The spindle of a depth micrometer feeds a measuring rod up and down. Heights are from its lower end.

- Stem bore: 7.4 mm, opening to 8.5 mm for the thread from 12 mm up (reading 0) or 37 mm up (reading 25). A soft lock tip, 2.4 mm across, presses at 1.5 mm (reading 0) to 26.5 mm (reading 25).
- Fixed nut: M8 × 0.5, 12 mm long, at 39 to 51 mm for reading 0 and 64 to 76 mm for reading 25.
- Thimble: conical hole, 7.9 mm diameter at 76.5 mm, narrowing 1:5 to 83.5 mm. An M4 × 0.7 stud clamps it, reaching 6.5 mm down from there.
- Rods: 4.46 mm, pushed in from below until they meet a bought 4 mm ball centred at 22.5 mm.
- Each rod's split ring, 0.4 mm wire and 4.7 mm free diameter, is centred 3.7 mm below the rod's end. It must draw the rod on to the ball and release below 10 N.
- Thrust: 100 N.
- The shop cannot grind threads.
- 3,000 a year.

Thread and shank need to be hard, but a thread quenched after cutting would distort and could not be reground. I therefore use ground 8 mm shaft with a 60 HRC skin and a soft core. The thread is hard-turned; the 7.36 mm shank goes only 0.32 mm deep, so both stay in the skin.

The thread runs from 40 to 75.5 mm and keeps at least 11 mm in the nut. The shank below it passes the lock at every reading.

The ground cone, 7.8 to 6.6 mm, stops 0.5 mm short of the thimble's hole at each end, so the thimble seats on taper alone. M4 is tapped 7.5 mm deep for a stud that enters by 6 mm.

The 4.5 mm socket has a 20° mouth to close the ring. Higher up, a 4.8 mm detent with 20° ramps lets it spread and pull the rod upwards. The ball is pressed into a 3.98 mm seat with a flat floor.

CAD program (FreeCAD, mm):

```python
"""Spindle."""

import FreeCAD as App
import Part
from FreeCAD import Vector
from math import radians, tan

RUN = 0.04
EDGE = 0.3
GUIDE_D = 4.5
MOUTH_D, MOUTH_SLOPE = 5.1, 20  # at the socket's lower end, to close a rod's ring
MOUTH_L = (MOUTH_D - GUIDE_D) / 2 / tan(radians(MOUTH_SLOPE))
SHANK_D = 7.4
THIMBLE_Z = 39.5
THIMBLE_L = 48.5
CAP_T = 7
FEED_M, RELIEF = 8, 1.5  # M8 x 0.5, and the width of thread reliefs
SPINDLE_Z, SHANK_L, NECK_D = 4.5, 40, 7.2
CONE_D, CONE_TAPER, CONE_GAP = 7.9, 1 / 5, 0.5  # the thimble's cone overhangs the spindle's at both ends
CONE_Z = THIMBLE_Z + THIMBLE_L - CAP_T + CONE_GAP - SPINDLE_Z
SPINDLE_L = CONE_Z + CAP_T - 2 * CONE_GAP
CONE_FOOT_D, CONE_TIP_D = CONE_D - CONE_TAPER * CONE_GAP, CONE_D - CONE_TAPER * (CAP_T - CONE_GAP)
BALL_D, BALL_SEAT_D, BALL_Z, SOCKET_L = 4, 3.98, 22.5, 21
BALL_FLOOR = BALL_Z + BALL_D / 2
STUD_M = 4
STUD_PITCH = 0.7
STUD_TAP_L, STUD_HOLE_L = 7.5, 9.5
ROD_HEAD_L = 3.5
CLIP_WIRE = 0.4
CLIP_Z = -ROD_HEAD_L - CLIP_WIRE / 2
DETENT_D, DETENT_LAND, CLIP_SEATED_D = 4.8, 0.8, 4.6
DETENT_RAMP = (DETENT_D - GUIDE_D) / 2 / tan(radians(MOUTH_SLOPE))
DETENT_Z = (BALL_Z - BALL_D / 2 + CLIP_Z - CLIP_WIRE / 2 * tan(radians(MOUTH_SLOPE / 2))
            - (CLIP_SEATED_D - GUIDE_D) / 2 / tan(radians(MOUTH_SLOPE)))
SOCKET = [(MOUTH_D, 0), (GUIDE_D, MOUTH_L), (GUIDE_D, DETENT_Z), (DETENT_D, DETENT_Z + DETENT_RAMP),
          (DETENT_D, DETENT_Z + DETENT_RAMP + DETENT_LAND), (GUIDE_D, DETENT_Z + 2 * DETENT_RAMP + DETENT_LAND), (GUIDE_D, SOCKET_L)]


def section(*points):
    """Half the section of a turned piece, from (diameter, height) points."""
    corners = [Vector(d / 2, 0, z) for d, z in points]
    return Part.Face(Part.makePolygon(corners + corners[:1]))


def drill_point(d, angle=140):
    return d / 2 / tan(radians(angle / 2))


shank, core, top = SHANK_D - RUN, STUD_M - STUD_PITCH, SPINDLE_L
spindle = section(
    (shank - 2 * EDGE, 0), (shank, EDGE), (shank, SHANK_L - (FEED_M - shank) / 2), (FEED_M, SHANK_L),
    (FEED_M, CONE_Z - RELIEF), (NECK_D, CONE_Z - RELIEF), (NECK_D, CONE_Z), (CONE_FOOT_D, CONE_Z),
    (CONE_TIP_D, top), (STUD_M, top), (STUD_M, top - STUD_TAP_L), (core, top - STUD_TAP_L),
    (core, top - STUD_HOLE_L), (0, top - STUD_HOLE_L - drill_point(core)),
    (0, BALL_FLOOR), (BALL_SEAT_D, BALL_FLOOR), (BALL_SEAT_D, SOCKET_L), *SOCKET[::-1],
).revolve(Vector(0, 0, 0), Vector(0, 0, 1), 360)

result = spindle
Part.show(result)
```
